Inside a 600 A cable joint, this part connects one conductor to an identical part that comes from the other side. Datum: the clamping stud's axis, with Z running along the cable toward its conductor.

Requirements:
- Conductors of 17.3 to 25.4 mm; for thin ones a liner 25.7 mm outside and 75 mm long slips in, with 3 mm left out to grip.
- Three M16 x 1.5 bolts press on the conductor with up to 15 kN each. Their thread must end 21.3 mm from the cable axis, so that they break off clear of the rubber. The bolts' necks can leave up to 3.5 mm of that thread unengaged.
- A 15.9 mm stud clamps the two parts face to face with 24 kN. The cable axes are 12.7 mm apart, and the part must fit either way up.
- Live rubber slot, 34.1 by 13.3 mm, to be touched below z = 16; round bore of 51.8 mm at z = 42, widening to 53.4 mm at z = 114.
- 600 A continuous, 25 kA for ten cycles.
- 6,000 a year, without forging or casting dies.

Fitting either way up calls for a central blade as thick as the axis offset, 12.7 mm. Its edges are turned to 35.1 mm, 1 mm over the slot, so they press on the live rubber. The section is 436 mm², or 1.4 A/mm² at 600 A. The hole is 17.5 mm, and bevels on the round tip let two blades slide past each other.

Everything else is round, so the part is turned from 6061-T6 bar, then milled, drilled and tin plated. The barrel is 50 mm across, with a blind bore of 26 by 72 mm. Fine grooves in the bore hold oxide inhibitor, and their lands bite the strands.

The bolts sit at z = 54, 76 and 98. A 17 mm recess ends their thread at 21.3 mm, which leaves about 8.3 mm of thread at its shortest, and 4.8 mm engaged when the bolts' necks lie in it. At 15 kN that is about 15,000 / (π × 15 × 4.8 × 0.5) = 133 MPa of shear, against a shear yield of about 159 MPa. This is why the wall is 12 mm thick.

The part in CadQuery (millimetres):

```python
"""Lug."""

import cadquery as cq

SPADE_W, SPADE_T, SPADE_HOLE = 35.1, 12.7, 17.5
SPADE_L, SPADE_LEAD, BARREL_Z, LUG_END, BARREL_R = 30, 1.5, 38, 114, 25
WIRE_BORE, WIRE_DEPTH, WIRE_LEAD = 26, 72, 1
GROOVE_DEPTHS, GROOVE_W, GROOVE_CUT = range(6, WIRE_DEPTH - 3, 3), 1.5, 0.4  # from the mouth; the lands bite through oxide
BOLT_STATIONS, RECESS_D, RECESS_FLOOR = (54, 76, 98), 17, 21.3
BOLT_D = 16
LUG_SIDE = [(SPADE_W / 2, -SPADE_W / 2), (SPADE_W / 2, SPADE_L), (BARREL_R, BARREL_Z), (BARREL_R, LUG_END - 1), (BARREL_R - 1, LUG_END)]


def grooved_bore(d, mouth, depth):
    # A conductor's bore with its lead-in; the grooves key the strands and hold oxide inhibitor
    r = d / 2
    profile = [(0, mouth - depth), (r, mouth - depth)]
    for z in reversed(GROOVE_DEPTHS):
        low, high = mouth - z, mouth - z + GROOVE_W
        profile += [(r, low), (r + GROOVE_CUT, low), (r + GROOVE_CUT, high), (r, high)]
    profile += [(r, mouth - WIRE_LEAD), (r + WIRE_LEAD, mouth), (0, mouth)]
    return cq.Workplane("XZ").polyline(profile).close().revolve(360, (0, 0), (0, 1))


r = SPADE_W / 2
lug = cq.Workplane("XZ").polyline([(0, -r), *LUG_SIDE, (0, LUG_END)]).close().revolve(360, (0, 0), (0, 1))

spade_flats = (
    cq.Workplane("XY", origin=(0, 0, SPADE_L))
    .pushPoints([(-(SPADE_T + r) / 2, 0), ((SPADE_T + r) / 2, 0)])
    .rect(r, 2 * SPADE_W)
    .extrude(-2 * SPADE_L)
)
spade_end = (
    cq.Workplane("YZ")
    .moveTo(-r, 0)
    .threePointArc((0, -r), (r, 0))
    .lineTo(SPADE_W, 0)
    .lineTo(SPADE_W, -SPADE_W)
    .lineTo(-SPADE_W, -SPADE_W)
    .lineTo(-SPADE_W, 0)
    .close()
    .extrude(SPADE_T, both=True)
)
spade_hole = cq.Workplane("YZ").circle(SPADE_HOLE / 2).extrude(SPADE_T, both=True)
lug = lug.cut(spade_flats).cut(spade_end).cut(spade_hole)

lug = lug.cut(grooved_bore(WIRE_BORE, LUG_END, WIRE_DEPTH))

for side in (-1, 1):  # lead-ins let the two spades slide past each other
    face, lead = side * SPADE_T / 2, side * SPADE_LEAD
    lug = lug.cut(
        cq.Workplane("XY")
        .polyline([(face, SPADE_LEAD - r), (face, -r - SPADE_LEAD), (face - 2 * lead, -r - SPADE_LEAD)])
        .close()
        .revolve(180, (0, 0), (1, 0))
    )

result = (
    lug.copyWorkplane(cq.Workplane("YZ", origin=(BARREL_R, 0, 0)))
    .pushPoints([(0, z) for z in BOLT_STATIONS])
    .cboreHole(BOLT_D, RECESS_D, BARREL_R - RECESS_FLOOR, BARREL_R)
)
```
